This bolt holds a hand-cranked winder to the edge of a table 12 to 35 mm thick. Heights are from the table's top; the other datum is the bolt's vertical axis, just outside the edge.

The housing has a 6.4 mm hole on that axis, 8.6 to 10.6 mm up. Inside, a seat 16.4 mm up runs from 15.5 to 25.5 mm behind the axis, with a 2.9 mm screw at 20.5 mm. The bolt is dropped in from above and must not turn.

Below the table slides a jaw with a 6.4 mm bore, 34 mm long. Its pad meets the table 29.3 mm above the jaw's foot, and an M6 wing nut, 6 mm high, pushes it up. Jaw and housing spring by about 1.7 mm.

At full tightening the pad's 450 N acts 23 mm behind the bolt's axis, so expect bending. Dry rooms; 100,000 a year.

Bending governs, not tension: 450 N × 23 mm = 10.4 N m, which is 490 MPa in a 6 mm shank. I use 23MnB4 steel hardened to class 10.9, with a yield of 940 MPa, and zinc plated. The thread is cut on 6 mm rod, because a rolled thread would need a thinner blank and weaken the plain shank.

On a 35 mm table the nut's underside is 70.3 mm down, and on a 12 mm table its top is 41.3 mm down. The thread runs from 36.4 to 74.4 mm, so the nut never jams, even after the clamp has sprung.

The top is bent back at a right angle into a 25.5 mm leg. Its last 10 mm are flattened to 2.4 × 11.8 mm and lie on the seat, almost above the pad, so little bending is left there. One screw through the flat stops the bolt turning. On thick tables the thread's root is the weakest place, and a very hard turn will bend it.

The model, in FreeCAD:

```python
"""Clamp bolt. Its origin is where the axes of shank and leg meet, 17.6 mm above the table's top.
BOLT_END and LEG_Z are heights from the housing's seam, 28.6 mm above the table's top."""

import FreeCAD as App
import Part
from FreeCAD import Vector

SMALL_CLEAR = 3.2
BOLT_D = 6
BOLT_END = -103
LEG_Z, LEG_L, LEG_BEND, FLAT_L, ANCHOR = -11, 25.5, 8, 10, 20.5  # bent top, screwed into the base
FLAT_T, FLAT_W = 0.4 * BOLT_D, 1.96 * BOLT_D


def across(y):
    """The plane square to the bolt's leg at y; its normal points to -y."""
    return App.Placement(Vector(0, y, 0), App.Rotation(Vector(1, 0, 0), 90))


round_from = LEG_L - FLAT_L - 1.2 * BOLT_D
bottom = BOLT_END - LEG_Z

shank = Part.makeCylinder(BOLT_D / 2, -LEG_BEND - bottom, Vector(0, 0, bottom))
end_edges = [e for e in shank.Edges if e.BoundBox.ZMax < bottom + 0.1]
shank = shank.makeChamfer(0.6, end_edges)

section = Part.Face(Part.Wire(Part.makeCircle(BOLT_D / 2, Vector(0, 0, -LEG_BEND))))
bend = section.revolve(Vector(0, LEG_BEND, -LEG_BEND), Vector(-1, 0, 0), 90)
leg = Part.makeCylinder(
    BOLT_D / 2, round_from - LEG_BEND, Vector(0, LEG_BEND, 0), Vector(0, 1, 0)
)

round_end = Part.Wire(Part.makeCircle(BOLT_D / 2))
round_end.Placement = across(round_from)
x, y = FLAT_W / 2, FLAT_T / 2
flat_end = Part.makePolygon(
    [Vector(-x, -y), Vector(x, -y), Vector(x, y), Vector(-x, y), Vector(-x, -y)]
)
flat_end.Placement = across(LEG_L - FLAT_L)
neck = Part.makeLoft([round_end, flat_end], True)

flat = Part.makeBox(
    FLAT_W, FLAT_L, FLAT_T, Vector(-FLAT_W / 2, LEG_L - FLAT_L, -FLAT_T / 2)
)
hole = Part.makeCylinder(SMALL_CLEAR / 2, 2 * FLAT_T, Vector(0, ANCHOR, -FLAT_T))

result = shank.multiFuse([bend, leg, neck, flat]).cut(hole)
Part.show(result)
```
